The cruise motor's controller sheds about 20 W, and on this drone it must sit in the outside air while rain stays off the electronics below. Its footprint is 40 by 106 mm, less a notch 18 wide and 10 deep in the middle of each end, and it stands 15 high to the tops of its 5 mm fins. Four M3 screws hold it on a 28 by 96 pattern. Two plugs, up to 22 by 9 with the long side fore and aft, enter its underside, one 15.5 left and 28 forward of the middle, the other 15.5 right and 28 aft. The body's back has an opening of 48 by 116 with 9.5 corners. From the back's surface at the opening's middle, the back rises 9 by the front end and falls 13 by the rear end. Space deeper than 45 below that point belongs to leads and a radio. Under the back, a frame stands 9 ahead of the opening and a ring 9 behind it. Rain falls straight in; it may drip to a drain in the belly from 3 to 41 left of the centre line. We build 100 a year.

An open tub, bonded under the opening, puts the fins in the airstream and keeps the rest inside. The room is the opening's own 48 by 116, which leaves 4 mm beside the controller and 5 at its ends. The floor lies about 21 mm below the back at the middle, so the fins, whose tops stand 15 above the floor, end about 6 below the surface there.

The floor tilts 6° down toward the tail. Water runs to the rear end and leaves through a 4 mm hole, 6 left of the centre line, from where it drips to the belly's drain.

The floor is 2 mm thick, too thin for threads, so four 8 mm bosses under it take M3 inserts. Two slots of 24 by 10 pass the plugs. They reach 0.5 beyond the controller's sides, and water also creeps under a dry foot, so the controller needs a bead of sealant all round its edge. At the rear end the bead must follow the notch and leave the drain hole open, which begins 1 mm inside the controller's length. The side walls are 6 thick, and their tops follow the inside of the back as a gluing face. That curved rim and the bosses suit powder-printed PA12, which is filled and painted where it shows.

The front wall reaches further from the middle than the rear one. The tub leans with its floor but the opening is cut upright, so at equal reach this wall would shrink from 3.7 at the floor to about 1.4 at the rim, a poor gluing face against rain. Its outside therefore stands 3 mm further forward, which gives a rim of about 4 and still clears the frame by 2.

The part in CadQuery (millimetres):

```python
"""Controller well. It holds the pusher's controller outside the pod, with its fins in the air that runs to the propeller.

x runs left, y aft and z up, from the aircraft's origin; the back's surface at the opening's middle is at x = 0, y = 390, z = 315."""

import math
import cadquery as cq

BELLY, KEEL = 170, 3  # the belly rises 3 degrees from its keel, as draft
POD = [(-556, 7, 257, 264, 4, 250), (-547, 27, 255, 282, 17, 236), (-517, 57, 253, 314, 39, 213), (-460, 92, 252, 357, 67, 186),
       (-380, 113, 250, 389, 88, 168), (-300, 120, 248, 402, 93, 165), (-215, 116, 246, 394, 88, BELLY), (-100, 111, 242, 372, 81, BELLY),
       (20, 108, 240, 352, 79, BELLY), (165, 106, 238, 338, 80, BELLY), (300, 102, 238, 328, 83, BELLY), (415, 90, 238, 310, 77, BELLY),
       (490, 74, 239, 291, 60, 178), (566, 45, 241, 277, 28, 203)]
DRAIN_D = 4
WELL, WELL_AT, WELL_TILT, WELL_RIM = (48, 116, 9.5), (390, 294), 6, 6  # the open well in the back for the pusher's controller: width, length, radius; y and z of its floor
POD_WALL = 1.6
BOND = 0.2
ESC_HOLES = (28, 96)
ESC_SOCKET = (15.5, 28)
DEADRISE = math.tan(math.radians(KEEL))
FAR = 700


def corners(w, h):
    return [(x * w / 2, y * h / 2) for y in (-1, 1) for x in (-1, 1)]


def between(rows, count):
    """Rows at even steps on curves that pass through the given ones and never overshoot them."""
    steps = [math.hypot(b[0] - a[0], max(abs(v - u) for u, v in zip(a[1:], b[1:]))) for a, b in zip(rows, rows[1:])]
    rates = [[(v - u) / h for u, v in zip(a, b)] for a, b, h in zip(rows, rows[1:], steps)]
    slopes = [rates[0], *([2 * p * q / (p + q) if p * q > 0 else 0 for p, q in zip(a, b)] for a, b in zip(rates, rates[1:])), rates[-1]]
    out = []
    for i in range(count):
        s, k = i * sum(steps) / (count - 1), 0
        while k < len(steps) - 1 and s > steps[k]:
            s, k = s - steps[k], k + 1
        t, h = s / steps[k], steps[k]
        out.append([(1 + 2 * t) * (1 - t) ** 2 * a + t * (1 - t) ** 2 * h * p + t * t * (3 - 2 * t) * b + t * t * (t - 1) * h * q
                    for a, b, p, q in zip(rows[k], rows[k + 1], slopes[k], slopes[k + 1])])
    return out


def slope(rows, k, column):
    a, b = rows[max(k - 1, 0)], rows[min(k + 1, len(rows) - 1)]
    return (b[column] - a[column]) / (b[0] - a[0])


def leaning(rows, k, column):
    """How much wider a wall is across the rows than square to itself, where that column slopes."""
    return math.hypot(1, slope(rows, k, column))


def pod_rows(wall, count):
    rows = between(POD, count)
    inset = []
    for k, row in enumerate(rows):
        shift = wall * slope(rows, k, 1) / leaning(rows, k, 1)
        inset.append([row[0] + shift, *(row[c] + shift * slope(rows, k, c) + way * wall * leaning(rows, k, c) for c, way in enumerate((-1.05, 0, -1, -0.7, 1), 1))])
    return inset


def pod_edges(y, w, chine, top, b, belly):
    """A domed back from chine to chine, sloping sides, round bilges and a nearly flat belly."""
    h, at = top - chine, lambda x, z: cq.Vector(x, y, z)
    dome = [(w, 0), (0.97 * w, 0.44 * h), (0.62 * w, 1.38 * h)]
    back = cq.Edge.makeBezier([*[at(x, chine + z) for x, z in dome], *[at(-x, chine + z) for x, z in dome[::-1]]])
    keel, bilge = at(0, belly), belly + b * DEADRISE
    left, right = ([at(s * w, chine), at(s * b, bilge) * 0.78 + at(s * w, chine) * 0.22, at(s * b, bilge), at(s * b, bilge) * 0.8 + keel * 0.2] for s in (1, -1))
    return [back, cq.Edge.makeLine(*right[:2]), cq.Edge.makeBezier(right[1:]), cq.Edge.makeLine(right[3], keel),
            cq.Edge.makeLine(keel, left[3]), cq.Edge.makeBezier(left[:0:-1]), cq.Edge.makeLine(left[1], left[0])]


def pod(wall=0):
    """The pod, or the room that a wall of that thickness leaves in it."""
    return cq.Workplane(obj=cq.Solid.makeLoft([cq.Wire.assembleEdges(pod_edges(*row)) for row in pod_rows(wall, 40)]))


def well_opening():
    return (
        cq.Workplane("XY", origin=(0, WELL_AT[0], WELL_AT[1] - 15))
        .rect(*WELL[:2])
        .extrude(60)
        .edges("|Z")
        .fillet(WELL[2])
    )


def fitted(features):
    """Features trimmed to the inside of the pod, less the glue line."""
    return features.intersect(pod(POD_WALL + BOND))


WELL_FLOOR = cq.Plane(cq.Location((0, *WELL_AT), (1, 0, 0), -WELL_TILT))
ESC_SOCKETS = [(s * ESC_SOCKET[0], -s * ESC_SOCKET[1]) for s in (-1, 1)]

width, length = (size / 2 + WELL_RIM for size in WELL[:2])
posts = cq.Workplane(WELL_FLOOR).pushPoints(corners(*ESC_HOLES)).circle(4).extrude(-8)
tub = (
    cq.Workplane(WELL_FLOOR)
    .workplane(offset=-2)
    .moveTo(0, -1.5)
    .rect(2 * width, 2 * length - 1)  # 3 longer in front, where the tub's lean thins the wall toward its rim
    .extrude(42)
    .union(posts)
)
room = well_opening().intersect(cq.Workplane(WELL_FLOOR).rect(2 * FAR, 2 * FAR).extrude(60))

insert_holes = cq.Workplane(WELL_FLOOR).workplane(offset=0.5).pushPoints(corners(*ESC_HOLES)).circle(2).extrude(-7)
sockets = cq.Workplane(WELL_FLOOR).workplane(offset=1).pushPoints(ESC_SOCKETS).rect(10, 24).extrude(-5)
drain = (
    cq.Workplane(WELL_FLOOR)
    .workplane(offset=1)
    .moveTo(WELL_RIM, WELL[1] / 2 - DRAIN_D)
    .circle(DRAIN_D / 2)
    .extrude(-5)  # it drips to the belly's drain
)

result = fitted(tub).cut(room).cut(insert_holes).cut(sockets).cut(drain)
```
